In our bead mill each jar sits on a horizontal arm that swings about 2.9 degrees each way, up to 30 times a second. Your part is the upright axle of one arm.

It stands between a base plate and a bridge whose faces are 52 mm apart. Each has a 12 mm seat, 5 mm deep, with a 6.6 mm screw hole behind it. Heights count from the plate's top. The arm turns on two ball bearings, 12 mm bore and 8 mm wide, with inner rings 17 mm across. The lower one starts at 16.5 mm. A loose 18.5 mm spacer, the upper bearing and a 1 mm shim fill the height up to the bridge. The inner rings must be clamped tight, and nothing may rub on the outer ones.

Sideways load on the axle is 800 N from the drive less 390 N from the jar and clamp: 410 N, reversing. It runs dry, inside the housing. We use two per mill, 800 a year.

The axle has to locate plate and bridge, and clamp two bearings between them. I turn it from 42CrMo4 in one piece, 61 mm long and 11.99 mm across, so that the bearings slide on.

Its lower part is 16 mm across and 16.5 mm high. It stands on the plate and carries the lower bearing. Being smaller than the 17 mm inner ring, it can't touch the outer one.

Each end enters its seat by 4.5 mm of the 5. The 0.5 mm gap matters: the lower screw then seats the shoulder on the plate, and the upper one clamps the rings under the bridge. Both ends have M6 threads 17 mm deep and a 0.5 mm chamfer.

If the lower bearing took the full load, the moment at its middle would be 410 × 20.5 × 31.5 / 52 = 5,090 N mm. With a modulus of 170 mm³ that is 30 MPa, which is low for this steel.

The model, in build123d:

```python
"""Pivot pin."""

from build123d import *

DOWN = (0, 0, -1)
STAND = (Align.CENTER, Align.CENTER, Align.MIN)
PITCH = {3: 0.5, 4: 0.7, 5: 0.8, 6: 1, 8: 1.25, 10: 1.5}
SHEET = 1.5
FOOT_H = 22
BOTTOM = FOOT_H
AXIS_Z = 94
DAMPER_H = 25
BASE_T = 12
BASE_Z = BOTTOM + SHEET + DAMPER_H
DECK = BASE_Z + BASE_T
ARM_H = 30
MAIN_BEARING = (12, 28, 8)
MAIN_FLANGE = (30.5, 2)
FLOAT = 0.5
SHIM = (12, 18, 1)
BRIDGE_Z = AXIS_Z + ARM_H / 2 + FLOAT + MAIN_FLANGE[1] + SHIM[2]
POST_D, SEAT_L, TAP_L = 16, 5, 17
PIVOT_END = SEAT_L - 0.5  # clear of its seat's floor, so that the screws clamp the bearings


def on(point, way):
    """A place whose z points along way."""
    return Plane(point, z_dir=way).location


def blind_hole(place, d, depth, core=None):
    """A hole from place along its -z: d for depth, and below a thread 3 pitches of core drill; it ends in the drill's point."""
    core, end = (core, depth + 3 * PITCH[d]) if core else (d, depth)
    steps = [(core / 2, -depth), (core / 2, -end)] if end > depth else []
    with BuildPart() as hole:
        with BuildSketch(Plane.XZ):
            Polygon((0, 0), (d / 2, 0), (d / 2, -depth), *steps, (0, -end - 0.3 * core), align=None)
        revolve(axis=Axis.Z)
    return place * hole.part


def tapped(place, d, depth):
    return blind_hole(place, d, depth, d - PITCH[d])


POST_L = BRIDGE_Z - DECK
PIVOT_D, PIVOT_SHOULDER = MAIN_BEARING[0] - 0.01, AXIS_Z - ARM_H / 2 - MAIN_FLANGE[1] - DECK

with BuildPart() as part:
    with Locations((0, 0, -PIVOT_END)):
        Cylinder(PIVOT_D / 2, POST_L + 2 * PIVOT_END, align=STAND)
    chamfer(part.edges().filter_by(GeomType.CIRCLE), 0.5)
    Cylinder(POST_D / 2, PIVOT_SHOULDER, align=STAND)
    add([tapped(on((0, 0, -PIVOT_END), DOWN), 6, TAP_L), tapped(Pos(0, 0, POST_L + PIVOT_END), 6, TAP_L)], mode=Mode.SUBTRACT)

result = part.part
```
